This part closes the rear end of a drone's starboard tail boom. It carries only air load and the odd knock from handling.

It continues a hollow boom fitting that ends in a flat face square to the boom's axis. There the fitting is round, 44 mm outside with a 1.6 mm wall, and its centre is 3.7 mm below the boom's axis. On the side toward the aircraft's centreline the fitting also carries a stub of the tailplane, and the last 40 mm of that stub, with its trailing edge, falls to this part. The stub has a NACA 0013 section of 205 mm chord. It rises toward the centreline at 23.8°, is swept back 5.6° that way and set 4° nose down. It ends square to its own swept span, where the tailplane butts against it: measured along the slope, that is 50 mm from the boom's axis at the leading edge, but 34 mm at the joint and 30 mm at the trailing edge. Weather is rain and sun, and 100 are needed a year.

A tapering shell with a piece of wing growing out of its side would need a costly mould with awkward partings. At 100 a year I print it in PA12 powder and paint it. Nylon also shrugs off the knocks that a tail end gets.

The cone runs 167 mm behind the joint and closes from 44 mm across to a small blunt tip about 8 mm wide. The top falls while the underside stays nearly level for most of the length, so the air closes in gradually behind the boom. The wall is 1.6 mm, the same as the fitting's, so the joint shows no step.

A spigot 12 mm long and 40 mm in diameter enters the fitting with about 0.5 mm of glue round it. It centres the cone and gives the bond its area. A 3 mm ring ties the spigot to the shell, and its 36 mm bore lets the loose powder out. The stub's last 16 mm or so is solid, because a hollow trailing edge would be too thin to print soundly.

The part in FreeCAD (millimetres):

```python
"""Starboard tail cone, mirrored from the port one. The origin is on the boom's axis, 1190 ahead of the joint; y runs aft, z up, and in the result x runs toward the aircraft's centreline."""

import FreeCAD as App
import Part
from FreeCAD import Vector
import math

PRINT_WALL = 1.6
TAIL_BOOM_R = 23
TAIL_BREAK = 905
CONE_Y = 1190
TAIL_BOOM = [(TAIL_BREAK, TAIL_BOOM_R, -TAIL_BOOM_R, TAIL_BOOM_R, 0, 2), (1020, TAIL_BOOM_R, -TAIL_BOOM_R, TAIL_BOOM_R, 0, 2), (1200, 22, -26, 18, -4, 2),
             (1310, 19, -27, 11, -8, 2), (1345, 12, -22, 2, -10, 2), (1357, 4, -15, -7, -11, 2)]
BLUNT = 3.5
TAIL_HALF = 300
TAIL_CHORD = 205
TAIL_THICK = 0.13
TAIL_NOSE_Y = 1025
TAIL_MIDDLE = 350
TAIL_SLOPE = 23.8
TAIL_SWEEP = 5.6
TAIL_INCIDENCE = -4
PLUG_LENGTH = 24
BOOM_TUBE_RUN = (-180, 1010)
SPIGOT = 12
X, Y, Z = Vector(1, 0, 0), Vector(0, 1, 0), Vector(0, 0, 1)
RIGGING = (App.Placement(Vector(0, TAIL_CHORD / 2, 0), App.Rotation(X, -TAIL_INCIDENCE))
           * App.Placement(Vector(0, -TAIL_CHORD / 2, 0), App.Rotation()))
TAIL_PLANE = (App.Placement(Vector(0, TAIL_NOSE_Y, 0), App.Rotation(Y, TAIL_SLOPE) * App.Rotation(Z, -TAIL_SWEEP))
              * App.Placement(Vector(-TAIL_MIDDLE, 0, 0), App.Rotation()) * RIGGING)


def row_at(rows, y):
    """The section at y, on a smooth curve through the rows that never overshoots them."""
    rates = [[(v - u) / (b[0] - a[0]) for u, v in zip(a, b)] for a, b in zip(rows, rows[1:])]
    slopes = [rates[0], *([2 * p * q / (p + q) if p * q > 0 else 0 for p, q in zip(a, b)] for a, b in zip(rates, rates[1:])), rates[-1]]
    k = min(max(sum(r[0] <= y for r in rows) - 1, 0), len(rows) - 2)
    h = rows[k + 1][0] - rows[k][0]
    t = (y - rows[k][0]) / h
    return [(1 + 2 * t) * (1 - t) ** 2 * a + t * (1 - t) ** 2 * h * p + t * t * (3 - 2 * t) * b + t * t * (t - 1) * h * q
            for a, b, p, q in zip(rows[k], rows[k + 1], slopes[k], slopes[k + 1])]


def inset_row(rows, y, wall):
    """The section at y of the surface that lies a wall further in."""
    row, after = row_at(rows, y), row_at(rows, y + 0.1)
    moved = [v + way * wall * math.hypot(1, (w - v) / 0.1) for v, w, way in zip(row[1:4], after[1:4], (-1, 1, -1))]
    return (y, *moved, *row[4:])


def section_point(row, angle):
    """The point of a section on the ray at that angle (0 is port, 90 the top)."""
    y, half, low, high, mid, full = row
    c, s = math.cos(math.radians(angle)), math.sin(math.radians(angle))
    r = (abs(c) ** full + abs(s) ** full) ** (-1 / full)
    return Vector(half * r * c, y, mid + (high - mid if s > 0 else mid - low) * r * s)


def section(row):
    """The whole outline of a section."""
    curve = Part.BSplineCurve()
    curve.interpolate(Points=[section_point(row, a) for a in range(-90, 270, 15)], PeriodicFlag=True,
                      Parameters=[float(k) for k in range(25)])
    return Part.Wire([curve.toShape()])


def section_places(rows, y0, y1):
    """The y of each section of a loft, closest where the outline changes fastest."""
    fine = [row_at(rows, y0 + (y1 - y0) * k / 600) for k in range(601)]
    run = [0]
    for a, b in zip(fine, fine[1:]):
        run.append(run[-1] + math.hypot(b[0] - a[0], 3 * max(abs(v - u) for u, v in zip(a[1:4], b[1:4]))))
    count = min(max(round(run[-1] / 20), 6), 48)
    places = []
    for k in range(count + 1):
        s = run[-1] * k / count
        i = min(sum(r <= s for r in run), 600)
        places.append(fine[i][0] - (fine[i][0] - fine[i - 1][0]) * (run[i] - s) / (run[i] - run[i - 1]))
    return places


def body(rows, wall=0, span=None):
    """A solid along y through the rows."""
    y0, y1 = span or (rows[0][0], rows[-1][0])
    return Part.makeLoft([section(inset_row(rows, y, wall)) for y in section_places(rows, y0, y1)], True, False, False, 8)


def ordinate(s, face):
    """NACA four-digit section: the height of the upper (1) or lower (-1) face, as a part of the chord."""
    return face * 5 * TAIL_THICK * (0.2969 * math.sqrt(s) - 0.126 * s - 0.3516 * s ** 2 + 0.2843 * s ** 3 - 0.1036 * s ** 4)


def foil_points(x, face, inset, stop):
    """One face of the section at x, moved in by inset, as far as y = stop."""
    def point(u):
        if not u:
            return Vector(x, inset, 0)
        a, p, b = (Vector(x, TAIL_CHORD * v * v, TAIL_CHORD * ordinate(v * v, face)) for v in (max(u - 1e-4, 0), u, u + 1e-4))
        way = b - a
        way.normalize()
        return p + Vector(0, way.z, -way.y) * (face * inset)

    low, high = 0.0, 1.0
    for _ in range(31):
        middle = (low + high) / 2
        p = point(middle)
        if p.z * face > 0 and p.y < stop:
            low = middle
        else:
            high = middle
    return [point(low * k / 14) for k in range(15)]


def foil_edge(points):
    curve = Part.BSplineCurve()
    curve.interpolate(Points=points, Parameters=[float(k) for k in range(len(points))])
    return curve.toShape()


def tail_foil(x, inset=0):
    """The outline of the tail plane's section at x."""
    stop = TAIL_CHORD - (20 if inset else BLUNT)
    upper, lower = (foil_points(x, f, inset, stop) for f in (1, -1))
    return Part.Wire([foil_edge(upper), Part.LineSegment(upper[-1], lower[-1]).toShape(), foil_edge(lower[::-1])])


def slab(x, y, z):
    """A box from the ranges of its three coordinates."""
    return Part.makeBox(x[1] - x[0], y[1] - y[0], z[1] - z[0], Vector(x[0], y[0], z[0]))


def tail_boom():
    """The port tail boom with its stub of the tail plane, hollow behind its socket."""
    inboard = slab((-150, 0), (900, 1400), (-60, 120))
    stub, stub_room = (Part.makeLoft([tail_foil(TAIL_HALF + back, inset), tail_foil(TAIL_HALF + 80, inset)], True, True)
                       .transformed(TAIL_PLANE.toMatrix()).common(inboard) for back, inset in ((0, 0), (2, PRINT_WALL)))
    hollow = body(TAIL_BOOM, PRINT_WALL, span=(BOOM_TUBE_RUN[1] + PLUG_LENGTH, TAIL_BOOM[-1][0] - 8))
    return body(TAIL_BOOM).fuse(stub).cut(hollow).cut(stub_room)


def make_port_tail_cone():
    # Printed apart from the boom fitting ahead of the joint, which fills the printer
    middle = row_at(TAIL_BOOM, CONE_Y)[4]
    joint = Vector(0, CONE_Y, middle)
    cone = tail_boom().common(slab((-150, 150), (CONE_Y, 1400), (-100, 120)))
    collar = Part.makeCylinder(42 / 2, 3, joint, Y)
    spigot = Part.makeCylinder(40 / 2, SPIGOT, joint - Y * SPIGOT, Y)
    bore = Part.makeCylinder(36 / 2, 2 * (SPIGOT + 1), joint - Y * (SPIGOT + 1), Y)
    return cone.fuse(collar).fuse(spigot).cut(bore).removeSplitter()


part = make_port_tail_cone()

result = part.mirror(Vector(0, 0, 0), X)
Part.show(result)
```
